- Cross wall inside the hull of a firefighting robot. It stiffens the tub and supports the front edge of the deck that carries the water cannon. Heights are from the floor's upper face, widths from the middle.
- Joins the floor and two side walls 428 mm apart; the deck's underside lies at 294 mm.
- The deck presses down with up to 2 kN at mid-width.
- Two brake levers behind it, at height 204 and 162 mm to each side, must be reached by hand from ahead.
- Cables cross at the top and are tied to a flat bar 324 mm long, whose upper face lies at height 266.
- A radio hangs on the rear face: two M4 screws 121 mm apart, at height 81.
- Leaked water must run along the floor to a drain behind.
- Damp, muddy hull; 60 a year.

One flat plate does it all: 6 mm S235, laser-cut to 428 × 294 mm and welded in.

A window 372 mm wide, from height 158 to 266, opens the way to both brake levers and the cables. Its corners have a radius of 20, which leaves 332 mm of straight upper edge for the 324 mm tie bar.

The strip above the window is 28 mm high and is the weakest place. With its ends held by the walls, 2 kN bends it with 2,000 × 0.372 / 8 = 93 N·m. Its section modulus is 6 × 28² / 6 = 784 mm³, so the stress is 119 MPa, half of yield.

The radio's M4 threads are tapped straight into the plate. A half-round notch of radius 15 at the foot lets water through. Two 100 mm holes flank the radio.

CAD program (build123d, mm):

```python
"""Monitor frame, drawn flat: x runs across the hull from its middle and y runs up.

The floor's upper face lies at y = 134, so a height above the floor is y - 134. The rear face lies on z = 0.
"""

import math
from build123d import *

HULL_W = 220
SIDE_T = 6
BELLY_T = 4
INSIDE_W = HULL_W - SIDE_T
FLOOR_Z = 130
DECK_Z = 434
DECK_T = 6
RIM_Z = DECK_Z - DECK_T
FRAME_WINDOW = (292, 400, 186)
RADIO, RADIO_Z = (110, 70, 26), 215
UNIT_EAR = 11
LOW = (Align.CENTER, Align.CENTER, Align.MIN)
CUT = Mode.SUBTRACT


def polar(start, length, angle):
    return (start[0] + length * math.cos(math.radians(angle)), start[1] + length * math.sin(math.radians(angle)))


def circle_of(pcd, count, start=0):
    return [polar((0, 0), pcd / 2, start + 360 * k / count) for k in range(count)]


def pierce(d, at):
    with Locations(*at):
        Circle(d / 2, mode=CUT)


def unit_screws(size):
    return circle_of(size[0] + UNIT_EAR, 2)


sill, lintel, half = FRAME_WINDOW
with BuildPart() as frame:
    with BuildSketch():
        with Locations((0, FLOOR_Z + BELLY_T)):
            Rectangle(2 * INSIDE_W, RIM_Z - FLOOR_Z - BELLY_T, align=LOW[1:])
            Circle(15, mode=CUT)  # lets bilge water through to the drain
        with Locations((0, (sill + lintel) / 2)):
            RectangleRounded(2 * half, lintel - sill, 20, mode=CUT)
        pierce(100, [(-135, RADIO_Z), (135, RADIO_Z)])
        pierce(4, [(x, RADIO_Z) for x, _ in unit_screws(RADIO)])
    extrude(amount=SIDE_T)

result = frame.part
```
